This closes a servo motor's back and carries its rear bearing and encoder. z runs rearward from the mounting face; angles seen from behind.

- Housing: ends at z 49, 58.8 mm across, corners relieved 20 mm from the axis; bore 56.2; M3 threads on radius 31 at 58/148/238/328°; 2 mm dowel on radius 30.1 at 25°.
- Bearing: 26 x 8, front at z 41.5; 164 N radial, 158 N axial. A plate clamps it by M2 screws from behind, radius 16 at 0/120/240°, and 2.3 mm pegs at 195/315°.
- Winding board: 40 mm bore, z 41.6 to 42.8. Under the front spigot, its live pins reach z 43.4 and, at 90°, its phase socket z 45.8; the window in the housing for the socket's plug ends at z 46.3.
- Turning sleeve: 13 mm.
- Encoder holder: 44.8 mm, seat at z 51.5, 2.47 mm pegs, same angles; M2 screws on radius 19.8 at 30/150/270°.
- Cover: seat at z 53, bore 51.7; M2.5 screws on radius 30 at 32/122/212/302°.

IP65, 85 °C, 100,000 a year.

At 100,000 a year this is a die casting in A380, turned from both sides where it locates something.

The bearing seat is 26.01 mm in a hub with a 2.25 mm wall. The hub stops 0.2 mm short of the bearing's front face, so the clamp plate bears on the ring. Hub and clamp-screw bosses stay inside the winding board's bore and have 3° of draft.

The front spigot has 0.03 mm of play in the housing. Its groove leaves 0.8 mm for a 1 mm O-ring, a squeeze of 20%. A second spigot, 51.3 mm, carries the cover's 1.5 mm ring.

Behind the bearing, a 14 mm baffle stands 0.5 mm off the turning sleeve and holds grease back from the encoder. The two peg holes go right through, so the clamp plate uses them from the front and the encoder holder from the rear. The M3 heads sit in notches 2 mm deep.

The part in build123d (millimetres):

```python
"""Rear bracket."""

import math
from build123d import *

FLANGE = 60
EDGE = 0.3
ROOT_R = 0.6
HOUSING_L = 49
RELIEF, RELIEF_R, LOBE_R = 20.5, 5, 3  # corner reliefs: distance from the axis, hollow radius, crest radius
WELL_R = 1.5
SPIGOT_BORE = 56.2
SEAT_Y = 29.4
BRACKET_SCREW_R = 31
BRACKET_SCREW_A = 58
DOWEL_D = 2
DOWEL_R = 30.1
DOWEL_A = 25
SLIP = 0.03
SEAT_OVER = 0.01
CLEAR = {2: 2.4, 2.5: 2.9, 3: 3.4}  # clearance holes, ISO 273
BRACKET_Z, EAR_Z, NOTCH_R = 53, 51, 3.2  # rear face, seats of the screw heads, room round them
BRACKET_INSET = FLANGE / 2 - SEAT_Y
NOTCH_Y, NOTCH_CORNER = 12.3, 4  # where a screw's notch ends on the side face, and its radius
REAR_OD = 26
REAR_W = 8
REAR_Z = 41.5
REAR_END_Z = REAR_Z + REAR_W
REAR_HUB_Z = REAR_Z + 0.2  # the narrowest bearing still stands proud, so the retainer bears on its ring
REAR_HUB_D, REAR_RELIEF_D, REAR_RELIEF, BAFFLE_D, FLOOR_Z = 30.5, 23, 0.4, 14, 51.5
SPIGOT_Z, SPIGOT_ID, BOSS_D, BOSS_DRAFT = 46.5, 51.6, 5.4, 3
BRACKET_GROOVE_D = 54.6
BRACKET_GROOVE_W = 1.3
COVER_SPIGOT_D, COVER_SPIGOT_Z, RECESS_D = 51.3, 56.6, 46
COVER_GROOVE_D = 49.3
COVER_GROOVE_W = 2
COVER_GROOVE_Z = 53.6
RETAINER_SCREW_R = 16
RETAINER_THREAD = 2
GUIDE_D = 2.5
GUIDE_A = (195, 315)
BOARD_SCREW_R = 19.8
BOARD_SCREW_A = 30
BOARD_BOSS_Z = 45.6
COVER_DRAFT = 1.5
COVER_SCREW_R = 30
COVER_SCREW_A = 32
BASE = (Align.CENTER, Align.CENTER, Align.MIN)
HANG = (Align.CENTER, Align.CENTER, Align.MAX)


def slope(degrees):
    return math.tan(math.radians(degrees))


def polar(radius, degrees):
    return radius * math.cos(math.radians(degrees)), radius * math.sin(math.radians(degrees))


def circle_of(radius, count, start=0):
    return [polar(radius, start + k * 360 / count) for k in range(count)]


BRACKET_SCREWS = circle_of(BRACKET_SCREW_R, 4, BRACKET_SCREW_A)
COVER_SCREWS = circle_of(COVER_SCREW_R, 4, COVER_SCREW_A)
RETAINER_SCREWS = circle_of(RETAINER_SCREW_R, 3)
BOARD_SCREWS = circle_of(BOARD_SCREW_R, 3, BOARD_SCREW_A)
DOWEL = polar(DOWEL_R, DOWEL_A)
GUIDES = [polar(RETAINER_SCREW_R, a) for a in GUIDE_A]


def profile(*points, plane=Plane.XZ):
    """A closed outline; on the default plane, a half section of (radius, z) points."""
    with BuildSketch(plane) as sketch:
        with BuildLine():
            Polyline(*points, close=True)
        make_face()
    return sketch.sketch


def drafted(sketch, high, angle):
    """A level outline drawn up along z; its sides lean in by the angle."""
    with BuildPart() as prisms:
        for face in sketch.faces():
            with BuildPart() as prism:
                extrude(face, amount=high, dir=(0, 0, 1))
                draft(prism.faces().filter_by(Plane.XY, reverse=True), Plane.XY.offset(face.center().Z), angle)
    return prisms.part


def level_face(shape, z):
    """The largest flat face at a height."""
    return shape.faces().filter_by(Plane.XY).filter_by_position(Axis.Z, z - 0.01, z + 0.01).sort_by(SortBy.AREA)[-1]


def body_outline(z, inset):
    """The square with four relieved corners that housing, bracket and cover share."""
    across, between = FLANGE - 2 * inset, 2 * (RELIEF - inset)
    with BuildSketch(Plane.XY.offset(z)) as sketch:
        Rectangle(across, between)
        Rectangle(between, across)
        fillet([v for v in sketch.vertices() if max(abs(v.X), abs(v.Y)) > RELIEF + 1], LOBE_R - inset)
        fillet([v for v in sketch.vertices() if max(abs(v.X), abs(v.Y)) < RELIEF + 1], RELIEF_R + inset)
    return sketch.sketch


def screw_notches(z):
    """Room for the heads of the four bracket screws, open to the outside."""
    size, inner = 4 * NOTCH_R, BRACKET_SCREWS[0][1] - NOTCH_R
    with BuildSketch(Plane.XY.offset(z)) as sketch:
        with PolarLocations(0, 4), Locations((NOTCH_Y + size / 2, inner + size / 2)):
            RectangleRounded(size, size, NOTCH_CORNER)
    return sketch.sketch


def bracket_bosses(top):
    """The rear bearing's hub, which ends at top, and the bosses that are tied to it"""
    with BuildPart() as bosses:
        with BuildSketch(Plane.XY.offset(top), mode=Mode.PRIVATE) as hub:
            slim = (REAR_HUB_Z - top) * slope(BOSS_DRAFT)
            Circle(REAR_HUB_D / 2 - slim)
            with Locations(*RETAINER_SCREWS, *GUIDES):
                Circle(BOSS_D / 2 - slim)
            fillet([v for v in hub.vertices() if abs(math.hypot(v.X, v.Y) + slim - REAR_HUB_D / 2) < 0.01], WELL_R + slim)
        add(drafted(hub.sketch, HOUSING_L - top, -BOSS_DRAFT))
        with BuildSketch(Plane.XY.offset(BOARD_BOSS_Z), mode=Mode.PRIVATE) as ribs:
            with PolarLocations(BOARD_SCREW_R - BOSS_D / 2, 3, BOARD_SCREW_A):
                SlotCenterToCenter(BOSS_D, BOSS_D)
        add(drafted(ribs.sketch, HOUSING_L - BOARD_BOSS_Z, -BOSS_DRAFT))
        with Locations((0, 0, HOUSING_L)):
            Cylinder(SPIGOT_ID / 2, 1, align=BASE)
        fillet(level_face(bosses, HOUSING_L).inner_wires()[0].edges(), ROOT_R)
    return bosses.part


spigot, groove, seat = (SPIGOT_BORE - SLIP) / 2, BRACKET_GROOVE_D / 2, (REAR_OD + SEAT_OVER) / 2
rim, ring = COVER_SPIGOT_D / 2, COVER_GROOVE_D / 2
with BuildPart() as bracket:
    add(drafted(body_outline(HOUSING_L, BRACKET_INSET), BRACKET_Z - HOUSING_L, COVER_DRAFT))
    add(drafted(screw_notches(EAR_Z), BRACKET_Z - EAR_Z, -BOSS_DRAFT), mode=Mode.SUBTRACT)
    add(bracket_bosses(REAR_HUB_Z))
    # Spigots for housing and cover, each with its O-ring groove
    revolve(profile(
        (SPIGOT_ID / 2, SPIGOT_Z), (spigot - EDGE, SPIGOT_Z), (spigot, SPIGOT_Z + EDGE), (spigot, HOUSING_L - BRACKET_GROOVE_W),
        (groove, HOUSING_L - BRACKET_GROOVE_W), (groove, HOUSING_L), (SPIGOT_ID / 2 - EDGE, HOUSING_L)))
    fillet(level_face(bracket, HOUSING_L).outer_wire().edge(), ROOT_R)
    revolve(profile(
        (0, BRACKET_Z), (rim, BRACKET_Z), (rim, COVER_GROOVE_Z), (ring, COVER_GROOVE_Z), (ring, COVER_GROOVE_Z + COVER_GROOVE_W),
        (rim, COVER_GROOVE_Z + COVER_GROOVE_W), (rim, COVER_SPIGOT_Z - EDGE), (rim - EDGE, COVER_SPIGOT_Z), (0, COVER_SPIGOT_Z)))
    # Bearing seat, grease baffle and the encoder's recess
    revolve(profile(
        (0, REAR_HUB_Z), (seat + EDGE, REAR_HUB_Z), (seat, REAR_HUB_Z + EDGE), (seat, REAR_END_Z), (REAR_RELIEF_D / 2, REAR_END_Z),
        (REAR_RELIEF_D / 2, REAR_END_Z + REAR_RELIEF), (BAFFLE_D / 2, REAR_END_Z + REAR_RELIEF), (BAFFLE_D / 2, FLOOR_Z),
        (RECESS_D / 2, FLOOR_Z), (RECESS_D / 2, COVER_SPIGOT_Z - EDGE), (RECESS_D / 2 + EDGE, COVER_SPIGOT_Z),
        (0, COVER_SPIGOT_Z)), mode=Mode.SUBTRACT)
    for places, d in ((BRACKET_SCREWS, CLEAR[3]), (RETAINER_SCREWS, CLEAR[RETAINER_THREAD]), (COVER_SCREWS, 2.5), (BOARD_SCREWS, 2), ([DOWEL], DOWEL_D + SLIP), (GUIDES, GUIDE_D)):
        with Locations(*places):
            Hole(d / 2, BRACKET_Z)
    with Locations(Plane.XY.offset(FLOOR_Z)), Locations(*GUIDES):
        Cone(GUIDE_D / 2, GUIDE_D / 2 + EDGE, EDGE, align=HANG, mode=Mode.SUBTRACT)

result = bracket.part
```
